The rear wall of an electrical cabinet closes it, carries the equipment and lets the machine's cables out. Positions are from the floor and the cabinet's centre plane, with right positive as seen from the front.

- The cabinet is 1,400 mm wide. The plinth ends at 100 mm and the top begins at 1,820 mm; side walls meet the back along both edges.
- An equipment panel joins it along two upright lines, 640 mm left and right, from 755 to 1,795 mm. Loaded, it weighs about 110 kg, with its centre some 110 mm ahead.
- Cables leave at 580 mm height: push-in entries for 90 mm holes at 300 and 420 mm, and an M63 gland at 540 mm.
- 30 a year.

Plinth, top and sides stiffen this wall along its edges. The equipment panel joins it only 60 mm from each side, so its load goes in close beside the side walls. The 1,280 mm between the two joints is free and gives when pushed, but it carries only itself and the cable entries. So it can be a flat sheet without any bends, 1,400 x 1,720 mm in 2 mm S235, straight from the laser.

The equipment hangs mostly in line with the sheet, which is how a thin sheet is strongest. Its overhang makes 110 x 9.81 x 0.11 = 119 N m. Spread over joints 1,040 mm high, with two thirds of that as the lever, that is a push and pull of about 0.17 kN.

The three cable holes are cut in the same run: two of 90 mm and one of 63.5 mm, which clears the M63 gland. They leave 30 and 43 mm of sheet between them. All lie below the equipment panel, so cables pass out without crossing it.

The part in OpenSCAD (millimetres):

```openscad
// Cabinet back.

$fn = 96;

SHEET = 2;
CABLE_HOLE = 90;
TRUNK_Z = 580;
CABINET = [1400, 580, 1750];
PLINTH = 100;
CABINET_TOP = 30;
CABINET_HOLES = [300, 420, 540];
MAINS_HOLE = 63.5;

CABINET_WALL_Z = [PLINTH, PLINTH + CABINET[2] - CABINET_TOP];

eps = 0.1;

module drill(x, d) {
    translate([x, eps, TRUNK_Z])
        rotate([90, 0, 0])
            cylinder(d = d, h = SHEET + 2 * eps);
}

difference() {
    translate([-CABINET[0] / 2, -SHEET, CABINET_WALL_Z[0]])
        cube([CABINET[0], SHEET, CABINET_WALL_Z[1] - CABINET_WALL_Z[0]]);

    // cable ways
    diameters = [CABLE_HOLE, CABLE_HOLE, MAINS_HOLE];
    for (i = [0 : len(CABINET_HOLES) - 1])
        drill(CABINET_HOLES[i], diameters[i]);
}
```
